- The base of a floor-anchored clean-room robot is a steel plate, 25 mm thick and 810 x 1,290 mm. It should bear on the floor at its corners, not on whatever high spot lies under its middle. This part is the bearing surface at one corner.
- Datum: the plate's corner, with x along its short edge and y along its long edge.
- Two M24 floor anchors pass through at (55, 75) and (55, 195). The plate's holes for them are 32 mm, because anchors are drilled on site.
- An M20 levelling screw, threaded in the plate, comes down to the floor at (55, 135).
- Load: about 30 kN pressed onto concrete; less in uplift, which the anchors take.
- The same piece should suit all four corners, left and right.
- 120 a year.

The pad spreads the corner load and holds the rest of the plate off the floor. It is a rectangle of 160 x 235 mm in 12 mm S235, which welds to the plate without fuss. Less its holes it has about 35,600 mm² of area, so 30 kN presses on the concrete with 0.84 MPa.

The outline reaches past both anchors, so each one clamps solid steel down to the floor and doesn't bend the plate over a gap. This and the 0.84 MPa hold only where the whole pad is borne. Where the levelling screw has lifted it, the gap under the whole pad is filled with grout; once that has set, the screw is backed off and the anchors are tightened. Otherwise the 30 kN would stand on the screw's tip, at 95 MPa or more. The anchor holes are 32 mm like the plate's, so they take nothing from the 4 mm of play to each side. The levelling screw gets a plain 22 mm hole, since its thread is in the plate above.

All holes go straight through and nothing marks a top face. Turned over, the pad fits the opposite hand of corner, so one laser-cut blank serves all four.

The part in CadQuery (millimetres):

```python
"""Floor pad."""

import cadquery as cq

CLEARANCE = {3: 3.4, 4: 4.5, 5: 5.5, 6: 6.6, 8: 9, 10: 11, 12: 13.5, 16: 17.5, 20: 22, 24: 26}

BASE_HALF = 405
PAD_X, PAD_Y, PAD_T = 160, 235, 12
ANCHOR = 32  # for M24 floor anchors
ANCHOR_X, ANCHOR_IN = 350, (75, 195)
JACK, JACK_IN = 20, sum(ANCHOR_IN) / 2  # M20 screw that levels the base; its thread is in the plate

# From the corner of the base plate inward.
result = (
    cq.Workplane("XY")
    .box(PAD_X, PAD_Y, PAD_T, centered=False)
    .cut(
        cq.Workplane("XY")
        .pushPoints([(BASE_HALF - ANCHOR_X, y) for y in ANCHOR_IN])
        .circle(ANCHOR / 2)
        .extrude(PAD_T)
    )
    .cut(
        cq.Workplane("XY")
        .center(BASE_HALF - ANCHOR_X, JACK_IN)
        .circle(CLEARANCE[JACK] / 2)
        .extrude(PAD_T)
    )
)
```
